- A small horizontal fin on the starboard side of a slender survey hull, near the bow and always under water. It should damp pitching.
- Mating surface: the hull's curved outer skin, in ASA. At the fin's height, 173 mm above the keel, the skin stands 85 mm from the hull's centre plane at 310 mm aft of the stem's foremost point, 103 at 425 and 117 at 540.
- Room: it must stay inside the fender line, 245 mm from the centre plane, so that quay walls don't reach it.
- Load: 50 N at the tip, up or down.
- If something knocks the fin off, the hull must stay watertight.
- Salt water. Two a boat, 60 a year.

A lost fin mustn't open the hull, so no screw may pass the skin and the fin is held by adhesive alone. Its root therefore has to match a doubly curved surface closely. Powder printing in PA12 gives that face without a mould, which 60 a year wouldn't repay. Black paint finishes it.

The load comes equally from above and below, so the section is a symmetrical ellipse. The blade tapers to a tip 85 mm long and 9 mm thick, which puts most of the area near the root and keeps the lever short. The tip is 176 mm from the centre plane, well inside the fenders.

At the skin the root is about 170 mm long and 19 mm thick. 50 N x 73 mm over its section modulus of about 6,000 mm³ puts 0.6 MPa on the bond.

CAD program (FreeCAD, mm):

```python
"""Right bow fin. x runs to port from the hull's centre plane, y aft from the stem's foremost point, z up from 30 below the keel."""

import FreeCAD as App
import Part
from FreeCAD import Vector
from math import copysign, cos, pi, radians, sin, sqrt, tan

SEAM = 0.09
KEEL_Z = 30
SHEER_Z = 700
DECK_Z = 900
HULL_HALF, ENTRY, RUN_Y, RUN_TAPER, TRANSOM_Y = 141, (780, 1080), 2100, 0.32, 2780
BILGE = (250, 340, 470)  # height of the turn of the bilge at stem, midships and transom
RAKE, FOREFOOT_R, STEM_R = radians(16), 100, (27, 18)
DIAGONALS = [-840, -720, -600, -490, -400, -330, -275, -235, -205, -180, -155, -130, -105, -80, -55, -25, 10, 55, 110, 180, 270, 380, *range(510, 2900, 140)]
FIN_Z = 203  # the fins are bonded in a jig on the unbroken skin: one that is knocked off leaves no hole
FINS = [(50, 310, 230, 26), (176, 385, 85, 9)]  # root and tip: x, leading edge, chord, thickness


def inside(point, u, v, depth):
    """The point that lies depth under the surface point(u, v)."""
    along = (point(u + 1e-4, v) - point(u - 1e-4, v)).normalize()
    round_ = (point(u, v + 1e-4) - point(u, v - 1e-4)).normalize()
    return point(u, v) - along.cross(round_).normalize() * depth


def hull_half_breadth(y, z):
    aft, up = (y - stem_y(z)) * cos(RAKE), z - KEEL_Z
    to_foot = Vector(y - FOREFOOT_R, z - KEEL_Z - FOREFOOT_R, 0)
    in_foot = to_foot.x < 0 and to_foot.x * sin(RAKE) + to_foot.y * cos(RAKE) < 0
    edge = max(FOREFOOT_R - to_foot.Length if in_foot else min(aft, up), 0)
    fade = 1 - (1 - min(edge / FOREFOOT_R, 1)) ** 4
    high, aft_body = up / (SHEER_Z - KEEL_Z), (max(y - RUN_Y, 0) / (TRANSOM_Y - RUN_Y)) ** 2 / (1 + (max(y - TRANSOM_Y, 0) / 700) ** 2)
    entry = 1 - (1 - min(max(aft, 0) / (ENTRY[0] + (ENTRY[1] - ENTRY[0]) * high), 1)) ** 2.2
    reach = BILGE[1] + (BILGE[0] - BILGE[1]) * max(1 - y / ENTRY[1], 0) ** 2 + (BILGE[2] - BILGE[1]) * aft_body
    bilge = 1 - (1 - min(max(up, 0) / reach, 1)) ** 3.2
    return sqrt((HULL_HALF * entry * (1 - RUN_TAPER * aft_body) * bilge * fade) ** 2 + (STEM_R[0] + (STEM_R[1] - STEM_R[0]) * high) * FOREFOOT_R / 2 * fade)


def stem_y(z):
    return FOREFOOT_R - FOREFOOT_R / cos(RAKE) + (z - KEEL_Z - FOREFOOT_R) * tan(RAKE)


def hull_point(s, v):
    """s runs down the stem, round the forefoot and along the keel (0 where that begins); v along a diagonal, -1 to 1 from side to side."""
    swing = min(max(-s / FOREFOOT_R, 0), pi / 2 + RAKE)
    rise = max(-s - swing * FOREFOOT_R, 0)
    y = FOREFOOT_R * (1 - sin(swing)) + max(s, 0) + rise * sin(RAKE)
    z = KEEL_Z + FOREFOOT_R * (1 - cos(swing)) + rise * cos(RAKE)
    climb = (DECK_Z - z) * v * v * (0.25 + 0.75 * v * v)
    return Vector(copysign(hull_half_breadth(y + climb, z + climb), v) if v else 0, y + climb, z + climb)


def canoe_body(inset):
    """The slender lower hull, inset under its skin."""
    normal = Vector(0, 1, -1).normalize()
    sections = []
    for s in DIAGONALS:
        points = [inside(hull_point, s, k / 22, inset) for k in range(-22, 23)]
        if s in (DIAGONALS[0], DIAGONALS[-1]):
            points = [p - normal * (p - points[22]).dot(normal) for p in points]
        skin = Part.BSplineCurve()
        skin.interpolate(Points=points, Parameters=[float(k) for k in range(45)])
        sections.append(Part.Wire([skin.toShape(), Part.makeLine(points[-1], points[0])]))
    return Part.makeLoft(sections, True, False, False, 8)


def fin(side):
    sections = []
    for x, lead, chord, thickness in FINS:
        middle = Vector(x, lead + chord / 2, FIN_Z)
        ellipse = Part.Ellipse(middle + Vector(0, chord / 2, 0), middle + Vector(0, 0, thickness / 2), middle)
        sections.append(Part.Wire([ellipse.toShape()]))
    blade = Part.makeLoft(sections, True).cut(canoe_body(-SEAM / 2))
    if side < 0:
        blade = blade.mirror(Vector(0, 0, 0), Vector(1, 0, 0))
    return blade


result = fin(-1)
Part.show(result)
```
